The fixed half of a telescoping post carries the swinging head of a putting machine and leans 8° to 18° forward on a pivot. All heights are from the pivot's axis. A bronze bush, 25 mm outside and 104 mm long, sits across the post at 0. An inner tube of 60 × 80 mm slides in it, its foot rising to 776, on twelve plastic guide pads threaded M20×1.5 at 795 and 995. The tilt drive's yoke bolts to the front with four M6, 52 mm apart across and 48 mm up, centred at 100, their heads in a 6 mm steel plate inside that carries the pull to the side walls; the height drive hangs inside the back wall on four M6 at 188 and 212. Its motor plug, at 62, must be reachable by hand, and its nut must be greased at 420. The side walls also take four M4 for a cover band at 262 and 282, four M4 for a cable cover at 920, eight M5 for a stop button's arms at 140 and 215, and two M3 for a home sensor at 974; the back wall takes four M3 for limit switches at 298, 312, 856 and 870. The bending moment reaches 280 N m. Fifty posts a year, indoors.

Stock rectangular tube does the job of a guide, a beam and a housing, so the post is sawn from 80 × 100 × 4 mm aluminium, 1,042 mm long. It leaves 6 mm round the inner tube for the pads.

The weakest section is at the pads, where four 20 mm holes cut the front and back walls. About 22,600 mm³ remain there, and even the full 280 N m gives 12 MPa. Steel would only add weight to the tilt drive's load.

The pads screw straight into the 4 mm wall, which holds under three turns of thread; lock nuts outside secure them. Two levels 200 mm apart let each pad be set from outside until play is gone.

Behind each yoke bolt the back wall has a 15 mm hole for the key, as these bolts go in from within. A 44 mm window lets fingers reach the motor's plug, and a 16 mm hole admits the grease gun. The bush's seat is reamed through both walls in line.

CAD program (build123d, mm):

```python
"""Outer post."""

import math
from build123d import *

MID = Align.CENTER
MAX = Align.MAX
FRONT = (-1, 0, 0)
BACK = (1, 0, 0)
NEAR = (0, -1, 0)
FAR = (0, 1, 0)
UP = (0, 0, 1)
SIDES = (-1, 1)
CLEAR = {3: 3.4, 4: 4.5, 5: 5.5, 6: 6.6, 8: 9, 10: 11}


def sin(angle):
    return math.sin(math.radians(angle))


def cos(angle):
    return math.cos(math.radians(angle))


def on(at, way, x=None):
    """A place with its z along way."""
    return Plane(at, x_dir=x, z_dir=way).location


def corners(a, b):
    return [(i * a, j * b) for i in SIDES for j in SIDES]


BUSH_D = 25
TILT = 9
LIFT_DOWN, LIFT_STROKE = 90, 508  # the head sinks 90 below its zero height and rises 418 above it
LIFT_UP = LIFT_STROKE - LIFT_DOWN
LIFT_LIMIT = 3
BAND_SPAN = (-89, 18)
BAND_LEAN = sum(BAND_SPAN) / 2 + TILT
BAND_SCREW_X, BAND_SCREW_Z = (95, 140), 245
BRACE_SCREWS = [(u, w) for u in (-20, 20) for w in (140, 215)]
TUBE_WALL = 4
OUTER_SIZE, OUTER_CORNER, OUTER_W = (80, 100), 5, (-30, 1012)
PAD_D = 20
PAD_LEVELS = (795, 995)
PAD_APART = 22
DUCT_SCREWS = [(-20, 920), (20, 920)]
LIFT_CABLE_W, LIFT_WINDOW_D, ACCESS_D = 62, 44, 15  # fingers reach the lift motor's plug through the window
GREASE_W, GREASE_D = 420, 16  # the lift nut's nipple stands behind this hole with the head 70 up
MAGNET_V = -32
MAGNET_W = 420
REED_HOLES = [(-7, 7), (7, 7)]
REED_REACH = 22
REEDS = [on((OUTER_SIZE[0] / 2, MAGNET_V, MAGNET_W + end + side * (LIFT_LIMIT + REED_REACH)), BACK, UP) for side, end in zip(SIDES, (-LIFT_DOWN, LIFT_UP))]
TILT_BRACKET_W = 68
TILT_PIVOT_Z = 32
LIFT_BRACKET_W = 232
YOKE_BOLTS = corners(26, 24)
BRACKET_BOLTS = [(side * 24, z) for side in SIDES for z in (20, 44)]
GATE_HOLES = 10
LIFT_GATE = on((-8, -OUTER_SIZE[1] / 2, 974), NEAR, BACK)


def both(half):
    return (-half, half)


def drill(spots, out, d, deep):
    """Holes that go in from the spots, on a face that looks along out."""
    with Locations(*(on(spot, out) for spot in spots)):
        Cylinder(d / 2, deep, align=(MID, MID, MAX), mode=Mode.SUBTRACT)


def at_depth(spots, u):
    return [(u, v, w) for v, w in spots]


def about(centre, spots):
    return [(centre[0] + x, centre[1] + y) for x, y in spots]


def gate_holes(gate):
    return [tuple((gate * Pos(side * GATE_HOLES, 0, 0)).position) for side in SIDES]


PADS = [on((side * OUTER_SIZE[0] / 2, v, w), (side, 0, 0)) for w in PAD_LEVELS for side in SIDES for v in both(PAD_APART)]
PADS += [on((0, side * OUTER_SIZE[1] / 2, w), (0, side, 0)) for w in PAD_LEVELS for side in SIDES]
BAND_SCREWS = [(x * cos(BAND_LEAN) + BAND_SCREW_Z * sin(BAND_LEAN), BAND_SCREW_Z * cos(BAND_LEAN) - x * sin(BAND_LEAN)) for x in BAND_SCREW_X]
TILT_BOLTS = about((0, TILT_BRACKET_W + TILT_PIVOT_Z), YOKE_BOLTS)
LIFT_BOLTS = [(v, LIFT_BRACKET_W - z) for v, z in BRACKET_BOLTS]
REED_SCREWS = [tuple((reed * Pos(at)).position) for reed in REEDS for at in REED_HOLES]


def tube(size, corner, ends):
    with BuildSketch(Plane.XY.offset(ends[0])) as section:
        RectangleRounded(*size, corner)
        offset(amount=-TUBE_WALL, mode=Mode.SUBTRACT)
    extrude(section.sketch, amount=ends[1] - ends[0])


back, far = OUTER_SIZE[0] / 2, OUTER_SIZE[1] / 2
with BuildPart() as post:
    tube(OUTER_SIZE, OUTER_CORNER, OUTER_W)
    drill([(0, far, 0)], FAR, BUSH_D, 2 * far)
    with Locations(*PADS):
        Cylinder(PAD_D / 2, TUBE_WALL, align=(MID, MID, MAX), mode=Mode.SUBTRACT)
    drill(at_depth(TILT_BOLTS, -back), FRONT, CLEAR[6], TUBE_WALL)
    drill(at_depth(TILT_BOLTS, back), BACK, ACCESS_D, TUBE_WALL)
    drill(at_depth(LIFT_BOLTS, back), BACK, CLEAR[6], TUBE_WALL)
    drill([(u, far, w) for u, w in BAND_SCREWS + DUCT_SCREWS], FAR, 4, 2 * far)
    drill([(u, far, w) for u, w in BRACE_SCREWS], FAR, 5, 2 * far)
    drill(REED_SCREWS, BACK, 3, TUBE_WALL)
    drill([(0, -far, LIFT_CABLE_W)], NEAR, LIFT_WINDOW_D, TUBE_WALL)
    drill([(0, far, GREASE_W)], FAR, GREASE_D, TUBE_WALL)
    drill(gate_holes(LIFT_GATE), NEAR, 3, TUBE_WALL)

result = post.part
```
